Along each lower edge of a vessel cage, a member is needed under the 15 mm wide sill, to make room for cross ties below the floor. Its top meets the sill's underside and its underside lies 15 mm lower. A closing plate at the rear and a solid nose at the front are 333.5 mm apart. Two ties, each 30 mm wide and 15 mm high, butt against its inner face, centred 13.5 and 265.5 mm from the rear end. When the cage rests, a 30 mm rubber pad pushes up under the second tie's station with about 130 N. The whole trolley is held to 45 kg, and everything is wiped with disinfectant. Make 60 a year.

Mass settles the section. A solid 15 mm square bar of this length weighs about 0.6 kg; 15 x 15 x 1.5 mm tube weighs about 0.2 kg and fills the same space. An angle would be as light, but would leave an open corner that is hard to wipe.

The load is small. Taken as a beam between its ends, without help from the sill, the tube sees 130 N x 265.5 x 68 / 333.5 = 7 N m. With a section modulus near 310 mm³ that is about 23 MPa.

The tube is 304, like the rest of the cage, so it welds to sill and ties without trouble. It is sawn square at both ends, as the rear plate and the front nose close it. It has no holes for liquid to enter.

CAD program (build123d, mm):

```python
"""Runner."""

from math import radians, tan
from build123d import *

THIN = 1.5
TUBE_H = 15
TUBE_WALL = 1.5
TUBE_R = 2
CAGE_REAR = 331
CAGE_FRONT = 686
SILL_NOSE = 20
SILL_L = CAGE_FRONT - SILL_NOSE - CAGE_REAR - THIN
length = SILL_L
w = TUBE_H
h = TUBE_H
start = 0
end = 0

with BuildPart() as body:
    with BuildSketch(Plane.XY.offset(-w)):
        RectangleRounded(w, h, TUBE_R)
        RectangleRounded(w - 2 * TUBE_WALL, h - 2 * TUBE_WALL, TUBE_R - TUBE_WALL, mode=Mode.SUBTRACT)
    extrude(amount=length + 2 * w)
    split(bisect_by=Plane((0, 0, 0), z_dir=(-tan(radians(start)), 0, 1)), keep=Keep.TOP)
    split(bisect_by=Plane((0, 0, length), z_dir=(-tan(radians(end)), 0, 1)), keep=Keep.BOTTOM)

result = body.part
```
